To trim a rubber track's length, a pair of 80 mm roller discs on one pressed-in 20 mm axle is raised or lowered by this part, which slides upright between them. From the axle at its normal setting: a guide with a 26.4 x 20.4 mm slot, the narrow way along the axle, begins 44 mm below and is 60 mm long; an M8 jack screw stands 33 mm ahead and pushes up at 22 mm below; travel is 22 mm down and 6 up. Track horns pass above, no nearer than 12 mm to the middle plane and down to 18 mm over the axle, with bars between them down to 30; the load is 1,000 N down and 140 N along the track, and 160 are made a year.

Axle seat, slide and jacking lug all lie in one plane, so the post is a single outline, laser-cut from 20 mm S355. The slide can't stay as cut: such plate may be rolled about 1 mm too thick and a laser's edge in it is off by some tenths, while the slot leaves only 0.4 mm. So the plate is ordered with no minus tolerance, the shank's edges are cut 1 mm proud and milled to 26 mm, the axle's seat is reamed, and the faces are milled down to 20 mm. At that thickness it passes between the track's horns, and its 34 mm round head stays 13 mm under the bars.

The 26 mm shank reaches 92 mm below the axle. Fully raised, 42 mm of it is still in the guide; this matters because the jack pushes 33 mm off centre and the guide must hold 1,000 x 33 = 33,000 N mm. With the 140 N along the track, 50 mm above the guide, the shank bends at 40,000 / 2,253 = 18 MPa.

The lug's flat underside is 22 mm below the axle and rests on the guide's top when the post is fully down, which makes a natural stop. Its top slopes up into the head for depth at the root. Nickel plating protects the sliding faces.

The part in FreeCAD (millimetres):

```python
"""Tension post, about the axle: y is up, -x ahead, z along the axle."""

import FreeCAD as App
import Part
from FreeCAD import Vector

ROLLER_HUB = dict(middle=20)
ARM_T = 20
POST_WIDTH = 26
POST_HEAD = 34
POST_EAR = -22
JACK_AT = -33


def bevelled(corners):
    """A corner (u, v, c) becomes a chamfer of c."""
    out = []
    for before, corner, after in zip(corners[-1:] + corners[:-1], corners, corners[1:] + corners[:1]):
        here = Vector(*corner[:2])
        if len(corner) > 2:
            for other in (before, after):
                out.append(here + (Vector(*other[:2]) - here).normalize() * corner[2])
        else:
            out.append(here)
    return out


def rod(d, z0, z1):
    return Part.makeCylinder(d / 2, z1 - z0, Vector(0, 0, z0))


def prism(corners, z0, z1):
    points = [p + Vector(0, 0, z0) for p in bevelled(corners)]
    return Part.Face(Part.makePolygon(points + points[:1])).extrude(Vector(0, 0, z1 - z0))


def make_tension_post():
    head = rod(POST_HEAD, -ARM_T / 2, ARM_T / 2)
    post = prism([(-POST_WIDTH / 2, -92, 2), (POST_WIDTH / 2, -92, 2), (POST_WIDTH / 2, 0), (-POST_WIDTH / 2, 0)], -ARM_T / 2, ARM_T / 2)
    ear = prism([(0, POST_EAR), (0, 10), (JACK_AT - 9, POST_EAR + 12), (JACK_AT - 9, POST_EAR)], -ARM_T / 2, ARM_T / 2)
    part = head.fuse(post).removeSplitter().fuse(ear).removeSplitter()
    return part.cut(rod(ROLLER_HUB["middle"], -ARM_T, ARM_T))


result = make_tension_post()
Part.show(result)
```
